Where the cables leave a robot's forearm and loop across to its moving wrist, they need a fixed point over the forearm's open pocket. The forearm offers a milled pad, about 24 × 68 mm, with two M6 threads 48 mm apart across the arm. The bundle, roughly 18 mm thick, has to be tied 115 mm ahead of the line through those threads, running lengthwise just under the level of the pad. Allow 50 N from the cables in any direction as the wrist swings. The arm works indoors, and 300 of these parts are needed a year.

A flat T does this without a bend. Its foot, 20 × 66 mm, sits on the pad with two 6.6 mm holes. A tongue 24 mm wide runs out over the pocket to 125 mm from the screws, and the bundle lies against its underside.

At 115 mm the edges have two notches, 8 mm wide and 4 mm deep. A cable tie sits in them and can't slide along when the wrist pulls. The neck between them is still 16 mm wide.

I make it from 4 mm S235. With 50 N at the tie, the tongue bends most where it leaves the foot, 105 mm away: 50 × 105/(24 × 4²/6) = 82 MPa, about a third of yield. The corners of the foot and tongue are rounded 3 mm. Laser cutting gives the outline, notches and holes in one go, and powder coating protects it. The laser leaves square edges, though: the moving bundle would chafe on the tip, 10 mm past the tie, and the notches would cut into the tie. So the edges of the tip and the notches are rounded 1 mm, above and below, before coating.

CAD program (CadQuery, mm):

```python
"""Forearm tongue."""

import cadquery as cq

CLEAR = {3: 3.4, 4: 4.5, 5: 5.5, 6: 6.6, 8: 9, 10: 11, 12: 13.5, 16: 17.5}

PAD_SCREWS = [(0, -24), (0, 24)]
THICK = 4
CORNER_RADIUS = 3


def tongue(reach):
    """A cable tie lies in the two notches, so far from the screws"""
    side = [(-10, -33), (10, -33), (10, -12), (reach - 4, -12), (reach - 4, -8), (reach + 4, -8), (reach + 4, -12), (reach + 10, -12)]
    return (
        cq.Workplane("XY")
        .polyline(side + [(x, -y) for x, y in side[::-1]])
        .close()
        .extrude(THICK)
        # all upright corners but those of the notches
        .edges("|Z")
        .filter(lambda e: e.Center().x < 11 or e.Center().x > reach + 9)
        .fillet(CORNER_RADIUS)
        .faces(">Z")
        .workplane(origin=(0, 0, THICK))
        .pushPoints(PAD_SCREWS)
        .hole(CLEAR[6])
    )


FOREARM_TIE = 115
EDGE_ROUND = 1  # on the tip and the notches, before coating: the moving cables and their tie bear there
FOREARM_TONGUE = tongue(FOREARM_TIE)

result = (
    FOREARM_TONGUE.faces("|Z")
    .edges()
    .filter(lambda e: e.Center().x > FOREARM_TIE - 5)
    .fillet(EDGE_ROUND)
)
```
